This cover forms the back half of a home robot's torso. Heights are from the floor, y is aft of the robot's axis, in mm.

- The skin is round: radius 147 at height 228, 96 at 380, 160 at 660, closing at 826. The base ends at 227.
- The front half, 3 mm thick, meets it at y 0. No screws may show along that seam, and pressing there must not open a step.
- Two frame uprights, rear faces at y 50, have M4 threads at x ±40, heights 300 and 600.
- A stop button faces aft at height 650: 16.2 hole, 3 mm panel, 30 mm head.
- A 15 W computer sits behind the uprights at heights 489 to 561.
- A hand passes through above height 706, in an opening about 260 wide and 80 high, which a separate liner, 2.5 thick, lines right through to the skin. A 66 x 48 neck, centred at y 8, leaves through the crown.
- A steel strip in the handle has its rear edge at y 28 and its top at 809. It must take pushes on the handle, up to 40 N.
- 1,500 a year.

A double-curved skin with this much detail inside suits injection moulding: ABS, 3 mm thick, drawn straight aft.

With no screws allowed at the seam, eight catches on each side hold it. Each is three sprung hooks, 16 mm long up to a 0.8 mm barb, which reach inside the front half. They also back its wall when someone presses there. Between them a thin lip laps over the front half. The hooks need slides in the mould.

Four wells run in to the uprights, so short M4 screws clamp 3 mm of plastic against metal. The stop button gets a flat 46 mm seat, because its collar and nut can't seat on a curved skin.

Eleven slots, about 50 mm wide, let air through: seven at the computer and four at the waist below it. They start 3 mm high inside the shell and widen aft by their draft, to 3.4 mm at the waist's skin and up to 4.3 mm at the computer's. Four ribs under the crown touch the strip's rear edge, so a push on the handle goes to steel.

The model, in CadQuery:

```python
"""Rear shell."""

import math
import cadquery as cq

DRAFT = 1  # degrees, on bosses, wells and walls of mouldings
GAP = 0.3  # between covers
COVER = 2.5  # wall of the liner in the handle's opening
SHELL = 3  # wall of the torso shells
FAR = 600  # beyond any piece
CLEAR = {2.2: 2.6, 2.9: 3.4, 3: 3.4, 3.5: 4, 4: 4.5, 5: 5.5, 6: 6.6, 8: 9}  # clearance holes by screw
UP = (0, 0, 1)
AFT = (0, 1, 0)
RIGHT = (1, 0, 0)
LEFT = (-1, 0, 0)
SIDES = (-1, 1)  # left and right, as a user who faces the robot sees them
VASE = [(220, 20), (218, 72), (213, 115), (199, 155), (174, 194), (147, 228), (118, 270), (101, 320), (96, 380), (103, 450), (122, 520),
        (146, 590), (160, 660), (158, 720), (146, 762), (125, 793), (98, 811), (55, 822), (8, 826)]  # radius, height
SLOT_ROOF = 227
RIM_Z = 706
TUNNEL = [(-58, 139.5, 106.5), (-20, 134, 96), (35, 130.5, 86), (100, 128, 76), (165, 126, 67)]  # handle opening: y, half width, height over the rim
ARCH = [(1, -0.1), (0.99, 0.17), (0.955, 0.39), (0.865, 0.65), (0.7, 0.85), (0.45, 0.96)]  # its shape, in parts of half width and height
LAP = 2.5  # the front shell laps under the rear one
CATCH_Z = (250, 340, 430, 520, 610, 700, 772, 814)  # along each seam, three sprung hooks of the rear shell snap into a notch inside the front one
CATCH_W = 13
CATCH_PLAY = 0.2
HOOK_W, HOOK_T, HOOK_L, HOOK_PITCH, HOOK_RUN = 1.6, 2.2, 16, 4.5, 60  # a hook at its tip, its length ahead of the seam, and its rib behind it
BARB, BARB_L, BARB_BACK = 0.8, 3.5, 20  # its back leans by so many degrees: a catch holds about 50 N, and can be prised open
WELL = 9  # screw wells, inside
STOP_Y, STOP_Z, STOP_SEAT, STOP_HOLE = 146, 650, 46, 16.2  # stop button on the back
VENTS, VENT = [*range(345, 376, 10), *range(495, 556, 10)], (50, 3)
REAR_SCREW_Z = (300, 600)
SPINE_X = 40
SPINE_Y = 30
SPINE = (20, 40)
SPINE_BACK = SPINE_Y + SPINE[1] / 2
CORE_W = 40
CORE_T = 4
CORE_TOP = 805
RIB_DRAFT = 0.55
SHELL_STOPS = (-62, -46, 46, 62)
STOP_LAP = 3.5
NECK_Y = 8
NECK = (66, 48)
NECK_R = 10
NECK_PLAY = 1
PIVOT_Z = 905


def slope(degrees):
    return math.tan(math.radians(degrees))


def taper(at, way, d, length, draft=DRAFT):
    """A round boss, well or hole, d across at its start, that widens along its way by the draft."""
    return cq.Solid.makeCone(d / 2, d / 2 + length * slope(draft), length, cq.Vector(at), cq.Vector(way))


def slab(x=(-FAR, FAR), y=(-FAR, FAR), z=(-FAR, 2 * FAR)):
    """All that lies between the given planes."""
    return cq.Workplane().box(x[1] - x[0], y[1] - y[0], z[1] - z[0], centered=False).translate((x[0], y[0], z[0]))


def inset(rows, off, count=50):
    """Points of the curve through the rows, moved to its left by off."""
    curve = cq.Edge.makeSpline([cq.Vector(*p) for p in rows])
    points = [curve.positionAt(k / count) + cq.Vector(UP).cross(curve.tangentAt(k / count)) * off for k in range(count + 1)]
    return [(p.x, p.y) for p in points]


def funnel(plane, size, length, angle):
    """A round-ended opening that flares away from its plane."""
    flare = 2 * length * slope(angle)
    return (
        cq.Workplane(plane)
        .slot2D(size[0], size[1])
        .workplane(offset=length)
        .slot2D(size[0] + flare, size[1] + flare)
        .loft()
    )


def rib(plane, width, high, length):
    """A rib that widens away from its plane by the draft of ribs."""
    flare = 2 * length * slope(RIB_DRAFT)
    return (
        cq.Workplane(plane)
        .rect(width, high)
        .workplane(offset=length)
        .rect(width + flare, high + flare)
        .loft()
    )


def vase(off):
    """The outer body from floor to crown, off inside the skin."""
    points = inset(VASE, off, 70)
    return (
        cq.Workplane(cq.Plane((0, 0, 0), (0, -1, 0), LEFT))
        .spline(points)
        .lineTo(0, points[-1][1])
        .lineTo(0, points[0][1])
        .close()
        .revolve(360, (0, 0, 0), (0, 1, 0))
    )


def tunnel(off):
    """The handle's opening, grown by off."""
    arches = []
    for y, half, high in TUNNEL:
        side = [(x * (half + off), RIM_Z + z * (high + off)) for x, z in ARCH]
        points = [*side, (0, RIM_Z + high + off), *[(-x, z) for x, z in reversed(side)]]
        arches.append(cq.Workplane("XZ", origin=(0, y, 0)).spline(points).close().val())
    return cq.Workplane(obj=cq.Solid.makeLoft(arches))


def neck_hole():
    half, ends = NECK[0] / 2 + NECK_PLAY, [NECK_Y + s * (NECK[1] / 2 + NECK_PLAY) for s in SIDES]
    side = [(half - abs(y) * slope(0.7), y) for y in (ends[0], 0, ends[1])]
    return (
        cq.Workplane("XY", origin=(0, 0, CORE_TOP + 5))
        .polyline([*side, *[(-x, y) for x, y in reversed(side)]])
        .close()
        .extrude(30)
        .edges("|Z")
        .edges("<Y or >Y")
        .fillet(NECK_R)
    )


def catch_places():
    """On the wall's inner face, in the seam: y points into the body and z aft. With each, how far the wall has curved in at the barbs."""
    body = vase(SHELL)
    wall = body.faces("not %PLANE").val()
    places = []
    for s in SIDES:
        for z in CATCH_Z:
            line = cq.Edge.makeLine(cq.Vector(0, 0, z), cq.Vector(s * FAR, 0, z)).intersect(body.val())
            point = max(line.Vertices(), key=lambda v: abs(v.X)).Center()
            normal = wall.normalAt(point)
            place = cq.Location(cq.Plane(point, cq.Vector(AFT).cross(normal), AFT))
            places.append((place, HOOK_L ** 2 / 2 * normal.x / point.x))
    return places


def catch_hooks(sag):
    """Three ribs of the rear shell that run on past the seam. They also keep the front shell's wall from being pushed in."""
    back, tip = -HOOK_L - CATCH_PLAY, -HOOK_L - BARB_L
    crest = back - (BARB + CATCH_PLAY) * slope(BARB_BACK)
    high = sag + HOOK_T + SHELL / 2
    middle = sag + CATCH_PLAY + HOOK_T - high / 2
    hooks = cq.Workplane()
    for k in (-1, 0, 1):
        hooks = hooks.union(rib(cq.Plane((k * HOOK_PITCH, middle, tip), RIGHT, UP), HOOK_W, high, HOOK_RUN - tip))
    # a hook's outer face, from its root to the crest of its barb and on to its tip
    throat = (
        cq.Workplane("YZ")
        .polyline([(CATCH_PLAY, GAP), (sag + CATCH_PLAY, back), (sag - BARB, crest), (sag - BARB, crest - 0.4),
                   (sag + BARB, tip), (-SHELL, tip), (-SHELL, GAP)])
        .close()
        .extrude(CATCH_W, both=True)
    )
    return hooks.cut(throat)


def rear_body(off):
    """The torso from behind, with the stop button's seat and four screw wells, off inside the skin."""
    body = vase(off).intersect(slab(y=(-20, FAR), z=(SLOT_ROOF - 5, PIVOT_Z)))
    seat = taper((0, STOP_Y - off, STOP_Z), AFT, STOP_SEAT + 1.6 * off, 25, 15)
    body = body.cut(cq.Workplane(obj=seat).rotate((0, 0, STOP_Z), (0, 1, STOP_Z), 90))
    for s in SIDES:
        for z in REAR_SCREW_Z:
            well = taper((s * SPINE_X, SPINE_BACK + SHELL - off, z), AFT, WELL + 1.6 * off, 110)
            body = body.cut(cq.Workplane(obj=well))
    return body


def rear_opening():
    return tunnel(COVER + 0.2).intersect(slab(z=(RIM_Z, PIVOT_Z)))


def rear_vents():
    return [funnel(cq.Plane((0, SPINE_BACK + 30, z), LEFT, AFT), VENT, 60, 0.7) for z in VENTS]


def rear_moulding():
    places = catch_places()

    # catches, and ribs that touch the handle core's rear edge
    inside = cq.Workplane()
    for x in SHELL_STOPS:
        plane = cq.Plane((x, NECK_Y + CORE_W / 2, CORE_TOP + CORE_T - STOP_LAP + 10), LEFT, AFT)
        inside = inside.union(rib(plane, HOOK_W, 20, 75))
    for place, sag in places:
        inside = inside.union(cq.Workplane(obj=catch_hooks(sag).val().moved(place)))
    inside = inside.intersect(vase(1))

    # at each catch the rear shell keeps its full wall
    lap = slab(y=(-10, LAP + GAP)).intersect(vase(1.4))
    key = slab((-CATCH_W / 2, CATCH_W / 2), (-SHELL, SHELL), (0, 2 * LAP)).val()
    for place, sag in places:
        lap = lap.cut(cq.Workplane(obj=key.moved(place)))

    shell = (
        rear_body(0)
        .cut(rear_body(SHELL))
        .intersect(slab(y=(GAP, FAR), z=(SLOT_ROOF + GAP, PIVOT_Z)))
        .cut(lap)
        .union(inside)
    )
    for opening in [rear_opening(), neck_hole(), *rear_vents()]:
        shell = shell.cut(opening)
    screws = (
        cq.Workplane("XZ", origin=(0, SPINE_BACK, 0))
        .pushPoints([(s * SPINE_X, z) for s in SIDES for z in REAR_SCREW_Z])
        .circle(CLEAR[4] / 2)
        .extrude(-5)
    )
    return shell.cut(screws)


stop_hole = cq.Workplane("XZ", origin=(0, STOP_Y, STOP_Z)).circle(STOP_HOLE / 2).extrude(5)

result = rear_moulding().cut(stop_hole)
```
